This is the rear side member of a laminator's lifting lid. It closes the ribs' ends and carries a belt's two drums, a brush and a crumb tray.

Datum: top of the lid plate, middle of its length; the exit end is negative.
- Ribs: 220 high.
- Drum axles: 50 round, with flats 42 apart, 140 up. They sit at -4,730 and 4,730; the second is pushed outward by a plunger in each end, 1.7 kN, which reaches 25 inward past its flats. The belt pulls both inward. They must come out endways, yet stay in with the belt off.
- Brush axle: flats 24 apart, at -4,946, 356 up, fitted from above.
- Tray: 200 wide, its underside 200 up, its middle at -5,040, lifted out by hand.
- Air pipe: 33.7, at 622.5, 160 up.
- The lid weighs 89 kN, is lifted at ±3,112 and sometimes slung by crane.
- The neighbouring machine starts at ±5,280.
- 360 a year.

All the seats lie in one plane, so one laser-cut plate places them together and no brackets have to be aligned. It is S355, 25 thick, 220 high like the ribs and 9,720 long at its foot.

Half the lid, 44.5 kN spread over that length and held at ±3,112, bends the middle with about 15 kN m. Through the 70 sling hole there, this gives some 98 MPa, without counting the lid plate.

The drum slots are 42.4 high at their inner ends and 49.4 further out, and open at the ends. A step of 5 in the last 20 keeps an axle in; it is lifted over the step to leave. The slot at the other end starts at 4,684, which leaves the plunger its 25 behind the flats. The upper flat is 27.1 wide on a round of 50, and only its inner 9.6 then lie under the low part, which still keeps the axle from rising.

At the exit end the plate rises to 396 for the brush's open pocket, 24.4 wide. Under and beyond it a shelf 204 wide takes the tray behind a lip of 5. It ends at -5,167, short of the neighbour. A hole of 34 passes the air pipe.

The model, in OpenSCAD:

```openscad
// Rear lid side.

$fn = 96;

PASS_Z = 1000;
BAY = 1245;  // pitch of the lid's ribs
RIB_YS = [for (k = [0:5]) (k - 2.5) * BAY];
CLOTH_T = 0.25;
CHAMBER_H = 30;
CLAMP_BAR_Z = PASS_Z + 2 * CLOTH_T;
LID_Z = CLAMP_BAR_Z + CHAMBER_H;
LID_T = 30;
MANIFOLD_Y = RIB_YS[3];
LID_PIPE_SOCKET = 34;
LID_PIPE_UP = 160;
RIB_H = 220;
LID_TOP = LID_Z + LID_T;
LID_SIDE_T = 25;
LID_SIDE_END = 4860;
AXLE_FLATS = 42;
SLOT_PLAY = 0.4;
KEEPER_H = 5;
KEEPER_L = 20;
SLOT_TOP = AXLE_FLATS / 2 + SLOT_PLAY + KEEPER_H + 2;
DRUM_D = 400;
DRUM_Y = 4730;
DRUM_Z = CLAMP_BAR_Z + DRUM_D / 2;
BRUSH_D = 210;
BRUSH_AXLE = 30;
BRUSH_FLATS = 24;
BRUSH_ANGLE = 45;
BRUSH_REACH = DRUM_D / 2 + CLOTH_T + BRUSH_D / 2;
TOP_BRUSH_Y = DRUM_Y + BRUSH_REACH * sin(BRUSH_ANGLE);
TOP_BRUSH_Z = DRUM_Z + BRUSH_REACH * cos(BRUSH_ANGLE);
CRUMB_W = 200;
CRUMB_H = 40;
TOP_CRUMB_Y = DRUM_Y + 310;
TOP_CRUMB_Z = DRUM_Z + 60;
PLUNGER_OUT = 25;
eps = 0.1;

// Takes an axle's flats. The belt pulls the axle home, and a step in the open end keeps it in while the belt is off.
module axle_slot(y, z, reach) {
    way = sign(reach);
    home = AXLE_FLATS / 2;
    low = -AXLE_FLATS / 2;
    high = AXLE_FLATS / 2 + SLOT_PLAY;
    mouth = abs(reach) + eps;
    step = abs(reach) - KEEPER_L;
    corners = [
        [-home, low], [step, low], [step, low + KEEPER_H], [mouth, low + KEEPER_H],
        [mouth, SLOT_TOP], [home + KEEPER_H, SLOT_TOP], [home, high], [-home, high]
    ];
    polygon([for (c = corners) [y + way * c[0], z + c[1]]]);
}

// The lid's spine; its ends carry the release belt's drums, and its exit end the brush and the tray under it.
module lid_side_profile() {
    drum_z = DRUM_Z - LID_TOP;
    brush_z = TOP_BRUSH_Z - LID_TOP;
    tray_z = TOP_CRUMB_Z - LID_TOP;
    post = -TOP_BRUSH_Y - 40;
    outer = -TOP_CRUMB_Y - (CRUMB_W + 4) / 2;
    inner = -TOP_CRUMB_Y + (CRUMB_W + 4) / 2;

    difference() {
        polygon([
            [-LID_SIDE_END, 0],
            [LID_SIDE_END, 0],
            [LID_SIDE_END, RIB_H],
            [post + 400, RIB_H],
            [post + 120, brush_z + 40],
            [post, brush_z + 40],
            [post, tray_z + CRUMB_H + 15],
            [inner, tray_z + CRUMB_H + 15],
            [inner, tray_z],
            [outer, tray_z],
            [outer, tray_z + KEEPER_H],
            [outer - LID_SIDE_T, tray_z + KEEPER_H],
            [outer - LID_SIDE_T, drum_z + SLOT_TOP],
            [-LID_SIDE_END, drum_z + SLOT_TOP]
        ]);

        // sling holes
        for (k = [-1:1])
            translate([k * 2 * BAY, RIB_H - 80])
                circle(35);

        // drum axles
        axle_slot(DRUM_Y - PLUNGER_OUT, drum_z, LID_SIDE_END - DRUM_Y + PLUNGER_OUT);
        axle_slot(-DRUM_Y, drum_z, DRUM_Y - LID_SIDE_END);

        // brush axle
        translate([-TOP_BRUSH_Y - (BRUSH_FLATS + SLOT_PLAY) / 2, brush_z - BRUSH_AXLE / 2])
            square([BRUSH_FLATS + SLOT_PLAY, BRUSH_AXLE / 2 + 40 + eps]);

        // pipe socket
        translate([MANIFOLD_Y, LID_PIPE_UP])
            circle(d = LID_PIPE_SOCKET);
    }
}

rotate([90, 0, 90])
    linear_extrude(LID_SIDE_T, center = true)
        lid_side_profile();
```
